- Closes the outer end of a drone's arm and houses its position light.
- The arm is a tube, 40 mm outside and 38 mm inside, cut square. The cap is bonded in. Datum: the tube's end face, z outward.
- Light board: 29 mm across and 1.6 thick, two 2.2 mm tapping screws at 10 mm each side of centre. Its cable comes out of the tube. Screw heads stand 1.8 mm above the board.
- Lens: its 31.5 mm plug is 7 mm long, with two M2.5 threads opposite each other at mid-length. It must come off for service.
- Nothing may stand outside the tube's 40 mm, as the arm folds close to other parts.
- Ash, dew and vibration; no load but its own weight.
- 600 a year.

Four small caps a drone do not repay a mould, and the shape has bosses inside and cross holes, so they are sintered in PA12.

A 37.8 mm spigot, 12 mm long, leaves 0.1 mm a side for glue. Outside, the cap continues the tube at 40 mm for 16 mm. A 2 mm floor with a 12 mm hole lets the cable through.

Two bosses hold the board 5 mm above the tube's end, with pilots 7 mm deep through boss and floor. The board's top is then at 6.6 mm and the lens plug's end at 9 mm: 2.4 mm for the LEDs and 1.8 mm screw heads.

The lens sits in a 32 mm bore. Its screws enter from the sides at z 12.5, and their heads sink into 1.5 mm recesses, so that nothing stands proud. The 4 mm wall leaves 2.5 mm under each head.

The part in build123d (millimetres):

```python
"""Tip cap."""

import math
from build123d import *

def sin(degrees):
    return math.sin(math.radians(degrees))


def tan(degrees):
    return math.tan(math.radians(degrees))


CLEAR = {1.6: 1.9, 2.5: 2.9, 3: 3.4, 4: 4.5, 5: 5.5}
SMALL_PILOT = 1.7
BOND = 0.2
ARM_D = 40
ARM_WALL = 1
TIP_L, LIGHT_D, LIGHT_Z, LIGHT_SCREWS, LENS_PLUG, LENS_SCREW_Y = 16, 29, 5, [(-10, 0), (10, 0)], 7, 18.5
ADD = Mode.ADD
CUT = Mode.SUBTRACT


def across(axis, low, high):
    return {"x": Plane.YZ.offset(low), "y": Plane.XZ.offset(-high), "z": Plane.XY.offset(low)}[axis]


def outline(corners):
    """A face through corners (u, v), or (u, v, radius) where they are rounded."""
    stretches = []
    for before, corner, after in zip([corners[-1], *corners], corners, [*corners[1:], corners[0]]):
        at = Vector(*corner[:2])
        if len(corner) < 3 or not corner[2]:
            stretches.append([at])
            continue
        back, on = (Vector(*before[:2]) - at).normalized(), (Vector(*after[:2]) - at).normalized()
        half, radius = back.get_angle(on) / 2, corner[2]
        stretches.append([at + back * radius / tan(half), at + (back + on).normalized() * (radius / sin(half) - radius), at + on * radius / tan(half)])
    edges = []
    for this, following in zip(stretches, [*stretches[1:], stretches[0]]):
        if len(this) == 3:
            edges.append(Edge.make_three_point_arc(*this))
        if (following[0] - this[-1]).length > 1e-6:
            edges.append(Edge.make_line(this[-1], following[0]))
    return Face(Wire(edges))


def bosses(axis, centres, d, start, end, mode=ADD, at=Location()):
    with BuildSketch(Plane(at * across(axis, *sorted((start, end))).location)) as sketch:
        with Locations(*centres):
            Circle(d / 2)
    extrude(sketch.sketch, abs(end - start), mode=mode)


def holes(axis, centres, d, start, end, at=Location()):
    bosses(axis, centres, d, start, end, CUT, at)


def turned(profile):
    """A half section (radius, z), revolved about z."""
    with BuildSketch(Plane.XZ) as sketch:
        add(outline(profile))
    revolve(sketch.sketch, Axis.Z)


r, plug, room = ARM_D / 2, (ARM_D - BOND) / 2 - ARM_WALL, LIGHT_D / 2 + 1.5
with BuildPart() as part:
    turned([(plug - 2, -12), (plug - 0.8, -12), (plug, -11.2), (plug, 0), (r, 0), (r, TIP_L, 1), (room, TIP_L), (room, 0), (6, 0), (6, -2), (plug - 2, -2)])
    bosses("z", LIGHT_SCREWS, 6, -2, LIGHT_Z)
    holes("z", LIGHT_SCREWS, SMALL_PILOT, -2, LIGHT_Z)
    for side in (1, -1):
        holes("x", [(0, TIP_L - LENS_PLUG / 2)], CLEAR[2.5], 0, side * r)
        holes("x", [(0, TIP_L - LENS_PLUG / 2)], 5.4, side * LENS_SCREW_Y, side * ARM_D)

result = part.part
```
